An engine-driven paint sprayer's gearbox has two feet at the front, and we need the cross member of the cart that they stand on. Take the midpoint between the two M10 foot screws, on the mounting face, as datum: the screws are 110 mm to each side and enter the feet from below, and each 26 mm wide foot reaches from 25 mm ahead of its screw to 42 mm behind it. Two 30 mm frame tubes come from behind, in line with the screws, and end 25 mm behind them with their axes 15 mm below the face; count on 500 N down on each foot over bumps, outdoor use, and 600 pieces a year.

The feet need a flat face, the tubes need something to be welded to, and the screws must be reached from below. A channel open at the bottom does all three. It is 3 mm S235 sheet, cut by laser and folded twice with a 3 mm inside radius, then welded and painted with the frame.

It is 50 mm wide, so its rear flange meets the tube ends 25 mm behind the screws. The flanges are 30 mm deep, the same as the tubes, so each tube's end has a flange to be welded to. Each foot spans both flanges, but the front one has nothing under it, so what it takes must come back through the sheet. From the screw the load has 25 mm to the tube's end: 500 N × 25 mm = 12.5 N m, which is little for a 30 mm tube, but not for the sheet. A strip 36 mm wide, the tube's width and 3 mm to each side, would see 12,500 N mm / (36 × 3² / 6 mm³) = 231 MPa, and S235 yields at 235 MPa. What spares it is that each foot also rests on the last 17 mm of its tube, whose top is level with the face. The weld over the tube's end lies under the foot, so it must be ground flush with the face before painting, or the foot rocks on it.

The length of 256 mm runs 3 mm past each tube for the weld. The 11 mm holes give the M10 screws some play, and 44 mm between the flanges leaves room for a socket.

The part in CadQuery (millimetres):

```python
"""Cross channel."""

import cadquery as cq

SIDES = (1, -1)  # one screw hole to each side of the middle
ARM_X = 110
SHEET = 3
DECK_HALF = 128
CHANNEL_W = 50
CHANNEL_H = 30

inside = (
    cq.Workplane("XY", origin=(0, 0, -CHANNEL_H))
    .box(2 * DECK_HALF, CHANNEL_W - 2 * SHEET, CHANNEL_H - SHEET, centered=(True, True, False))
    .edges("|X and >Z")
    .fillet(SHEET)
)

channel = (
    cq.Workplane("XY", origin=(0, 0, -CHANNEL_H))
    .box(2 * DECK_HALF, CHANNEL_W, CHANNEL_H, centered=(True, True, False))
    .edges("|X and >Z")
    .fillet(2 * SHEET)
    .cut(inside)
    .faces(">Z")
    .workplane(origin=(0, 0, 0))
    .pushPoints([(side * ARM_X, 0) for side in SIDES])
    .hole(11)
)

result = channel
```
